- Round trim on top of a small floor robot. It carries a decorative disc, 45 mm across and 0.5 mm thick, and keeps the lid's two hinge pins in their open-topped seats.
- Datum: heights from the floor; the trim's axis is the centre.
- It stands on a ring of 24 mm inner and 25.4 mm outer radius whose top is at 61 mm.
- Inside the ring lies a deck, top at 54 mm and 1.6 mm thick, with two 2.9 mm holes 9.5 mm left and right of the axis, for thread-forming screws of 2.6 x 8 mm. A post 3.4 mm across rises to 61 mm, 16 mm behind the axis.
- Hinge pins: 4.4 mm across, axis at 58.6 mm, 4.8 mm behind the centre, reaching from 19.6 to 29.6 mm out on each side.
- The lid swings past in a cut-out of 29 mm radius.
- Load: 10 N upward in all from the pins, if someone lifts the robot by its lid.
- No fastener may show from above. 200,000 a year.

The bezel is moulded in ABS, which takes a clean visible surface and holds thread-forming screws.

Its rim is 52 mm across. That covers the ring and crosses the hinge pins, and leaves 3 mm to the lid's cut-out. The rim's foot lies at 61 mm and the pins' tops at 58.6 + 2.2 = 60.8 mm, so they turn freely under it with 0.2 mm to spare but can't climb out.

The top is a shallow recess, 45.4 mm across and 0.5 mm deep, so the glued disc lies flush and its edge can't be caught. The floor under it is 1.6 mm thick, with its underside at 62.9 mm, clear of the post.

Two 5.5 mm bosses reach down to the deck and take screws from below, which keeps the top clean. The 10 N act 4.8 mm behind the screws and lever on the front rim, so each carries 5 x 29.8 / 25 = 6 N. Three small lugs dip 1 mm into the ring and place the bezel for screwing, with about 0.2 mm of play fore and aft and 0.5 mm or more sideways. The screws then centre it in every direction, with (2.9 - 2.6) / 2 = 0.15 mm of play in their holes.

CAD program (OpenSCAD, mm):

```openscad
// Bezel. X is forward, Y left and Z the height above the floor; the trim's axis stands at X = 47, Y = 0.

$fn = 180;

WALL = 1.6;
RIB = 1.0;
DRAFT = 1;
CORE_DRAFT = 0.5;
LEAD_IN = 0.3;
BOSS_D = 5.5;
PILOT_D = 2;
PILOT_DEPTH = 7.2;
TOP = 61;
DECK = 54;  // top of the deck inside the ring, where the bosses end
PLAY = 0.2;
DISC_X = 47;
DISC_D = 45;
DISC_T = 0.5;
BEZEL_D = 52;
BEZEL_H = 4;
BEZEL_SCREW_Y = 9.5;
ISLAND_R = 24;  // inside of the ring under the bezel

EPS = 0.01;

DISC = [DISC_X, 0];
BEZEL_SCREWS = [for (side = [1, -1]) [DISC_X, side * BEZEL_SCREW_Y]];

r = BEZEL_D / 2;
top = TOP + BEZEL_H;
seat = top - DISC_T;
recess = DISC_D / 2 + PLAY;

// A rectangular lug, size across at its root and narrowing down to its tip.
module drafted(size, root, tip) {
    narrowing = 2 * (root - tip) * tan(DRAFT);
    widening = 2 * EPS * tan(DRAFT);
    end = [size.x - narrowing, size.y - narrowing];
    translate([0, 0, tip])
        linear_extrude(root - tip + EPS,
                       scale = [(size.x + widening) / end.x, (size.y + widening) / end.y])
            square(end, center = true);
}

// A round boss, d across at its tip and wider toward its root.
module post(d, root, tip) {
    h = root - tip + EPS;
    translate([0, 0, tip])
        cylinder(h = h, r1 = d / 2, r2 = d / 2 + h * tan(DRAFT));
}

// The cored hole that a screw forms its thread in.
module pilot(mouth, end) {
    lean = (end - mouth) / 2 * tan(CORE_DRAFT);
    r = PILOT_D / 2;
    rotate_extrude()
        polygon([
            [0, mouth - EPS],
            [r + LEAD_IN, mouth - EPS],
            [r + LEAD_IN, mouth],
            [r + lean, mouth + LEAD_IN],
            [r - lean, end],
            [0, end]
        ]);
}

module screw_boss(root, tip) {
    difference() {
        post(BOSS_D, root, tip);
        pilot(tip, tip + PILOT_DEPTH);
    }
}

// The disc's seat and the ring around it, with a round outer top edge.
module trim_ring() {
    round_r = 2;
    lean = 0.15;
    slope = atan(lean / BEZEL_H);
    centre = [r - lean - round_r / tan((90 + slope) / 2), top - round_r];
    steps = 24;
    rotate_extrude()
        polygon(concat(
            [
                [0, seat - WALL],
                [ISLAND_R - 0.1, seat - WALL],
                [ISLAND_R, TOP],
                [r, TOP]
            ],
            [for (i = [0:steps])
                let (a = slope + (90 - slope) * i / steps)
                centre + round_r * [cos(a), sin(a)]],
            [
                [recess, top],
                [recess, seat],
                [0, seat]
            ]
        ));
}

module bezel() {
    translate(DISC)
        trim_ring();

    // Two bosses, screwed from under the deck, and lugs that place it in the ring for screwing
    for (at = BEZEL_SCREWS)
        translate(at)
            screw_boss(seat - WALL, DECK);
    for (angle = [0, 155, 205])
        translate(DISC)
            rotate(angle)
                translate([ISLAND_R - 1.7, 0])
                    drafted([3, RIB + 0.2], seat - WALL, TOP - 1);
}

bezel();
```
